The left aileron of a 2 m delivery aeroplane, 30 a year. It hangs in a cut-out of the wing and swings 20° each way.

Datum: x from the aeroplane's centreline, y aft from the hinge axis, z up from the wing's flat underside. The axis is at z = 6.

- Cut-out: x = 296 to 920. The wing's rear wall is at y = −6.7, where the wing is 13.5 mm thick.
- Four pin hinges at x = 340, 520, 700 and 880. Their moving shanks are 3 mm thick and reach to y = 11; their 2.6 mm wide knuckles need room to turn.
- A control horn is glued underneath at x = 606.25, with 3 mm pegs, 3.5 mm long, at y = 8 and 18.
- Air load: about 0.07 N·m about the hinge at 24 m/s.
- Mass: at most 35 g, since it hangs behind the hinge.

A solid wedge of structural foam at 150 kg/m³ weighs about 25 g. It is routed from both sides and then drilled for the hinges, which suits thirty a year.

The nose decides whether it can swing. Its upper part is an arc of radius 6 about the hinge axis, which keeps 0.7 mm from the wing as it turns. A square lower corner would stand 8.5 mm from the axis and strike the wall at 6.7. Rounded to 5 mm, it reaches only 6.4 mm and passes.

From the nose the top runs straight to a trailing edge 1.5 mm thick, 29.3 mm behind the axis. The underside is flat and continues the wing's. The length is 622 mm, which leaves 1 mm at each end.

Notches 5 mm wide, cut from below, make room for the knuckles. Bores of 3.1 mm take the shanks, and two blind holes, 3.2 mm wide and 4 mm deep, take the horn's pegs.

The model, in build123d:

```python
"""Port aileron. Here y runs aft from the wing's leading edge, so the hinge axis lies at y = 236.7; x and z are as in the datum."""

import math
from build123d import *

CUT = Mode.SUBTRACT
STARBOARD, PORT = SIDES = (-1, 1)
THIN_PLY = 2
TAB = 16
AILERON_X, AILERON_Y, AILERON_END, AILERON_NOSE, AILERON_EDGE = (296, 920), 230, 266, 6, 1.5
SERVO_MOUNT_X = 590
AILERON_CHIN = 5  # radius of the nose's lower edge
AILERON_HINGES = (340, 520, 700, 880)
AILERON_NOTCH = 10.5
HINGE_GAP = 0.7
HINGE_MOVING = 11
HINGE_NOTCH = (5, 2.5)
HINGE_HOLE = 3.1
HORN_THICK = 1.5
HORN_PEGS = (8, 18)
HORN_PEG = (3, 3.5)
BALL_FOOT = 3.5
ARM_TOP = 15
AILERON_AXIS = (AILERON_Y + HINGE_GAP + AILERON_NOSE, AILERON_NOSE)
HORN_REACH = HORN_THICK / 2 + BALL_FOOT
AILERON_ROD_X = SERVO_MOUNT_X + THIN_PLY + ARM_TOP + BALL_FOOT


def sin(degrees):
    return math.sin(math.radians(degrees))


def cos(degrees):
    return math.cos(math.radians(degrees))


def tan(degrees):
    return math.tan(math.radians(degrees))


def patch(u0, u1, v0, v1, radius=0, mode=Mode.ADD):
    """A rectangle between limits, in the sketch at hand."""
    with Locations(((u0 + u1) / 2, (v0 + v1) / 2)):
        if radius:
            RectangleRounded(abs(u1 - u0), abs(v1 - v0), radius, mode=mode)
        else:
            Rectangle(abs(u1 - u0), abs(v1 - v0), mode=mode)


def about(middle, length=TAB):
    return middle - length / 2, middle + length / 2


def drilled(mouth, way, diameter, depth):
    """A blind hole with the point of a 118 degree drill."""
    with BuildPart() as hole:
        with BuildSketch(Plane.XZ):
            Polygon((0, -2), (diameter / 2, -2), (diameter / 2, depth), (0, depth + diameter / 2 / tan(59)), (0, 0), align=None)
        revolve(axis=Axis.Z)
    return Plane(mouth, z_dir=way) * hole.part


def on_arc(centre, radius, slope):
    return (centre[0] - radius * sin(slope), centre[1] + radius * cos(slope))


def aileron_length():
    return AILERON_X[1] - AILERON_X[0] - 2


def aileron_slope():
    """Of the upper face, which touches the round nose and runs to the trailing edge."""
    run, drop = AILERON_END - AILERON_AXIS[0], AILERON_NOSE - AILERON_EDGE
    return math.degrees(math.atan2(drop, run) + math.asin(AILERON_NOSE / math.hypot(run, drop)))


def moving_hole(on_axis, aft):
    """The hole for a hinge's moving shank, from the floor of its notch."""
    return tuple(Vector(on_axis) + Vector(aft) * HINGE_NOTCH[1]), tuple(aft), HINGE_HOLE, HINGE_MOVING - HINGE_NOTCH[1] + 0.3


def aileron_holes(side):
    return [moving_hole((side * x, *AILERON_AXIS), (0, 1, 0)) for x in AILERON_HINGES]


def aileron_notches(side):  # from below
    with BuildSketch() as notches:
        for x in AILERON_HINGES:
            patch(*about(side * x, HINGE_NOTCH[0]), AILERON_Y - 3, AILERON_AXIS[0] + HINGE_NOTCH[1], 1.5)
    return notches.sketch


def aileron_pegs(side):
    return [(side * (AILERON_ROD_X - HORN_REACH), AILERON_AXIS[0] + y) for y in HORN_PEGS]


side = PORT

(y, z), slope, notches, bores = AILERON_AXIS, aileron_slope(), aileron_notches(side), [drilled(*hole) for hole in aileron_holes(side)]
with BuildPart() as wedge:
    with BuildSketch(Plane.YZ.offset(side * sum(AILERON_X) / 2)) as section:
        with BuildLine():
            nose = RadiusArc((y - AILERON_NOSE, z), on_arc((y, z), AILERON_NOSE, -slope), AILERON_NOSE)
            Polyline(nose @ 1, (AILERON_END, AILERON_EDGE), (AILERON_END, 0), (y - AILERON_NOSE, 0), nose @ 0)
        make_face()
        fillet(section.vertices().group_by(Axis.Y)[0].sort_by(Axis.X)[0], AILERON_CHIN)
    extrude(amount=aileron_length() / 2, both=True)
    extrude(notches, AILERON_NOTCH, mode=CUT)
    with BuildSketch():
        with Locations(*aileron_pegs(side)):
            Circle(HORN_PEG[0] / 2 + 0.1)
    extrude(amount=HORN_PEG[1] + 0.5, mode=CUT)
    add(bores, mode=CUT)

result = wedge.part
```
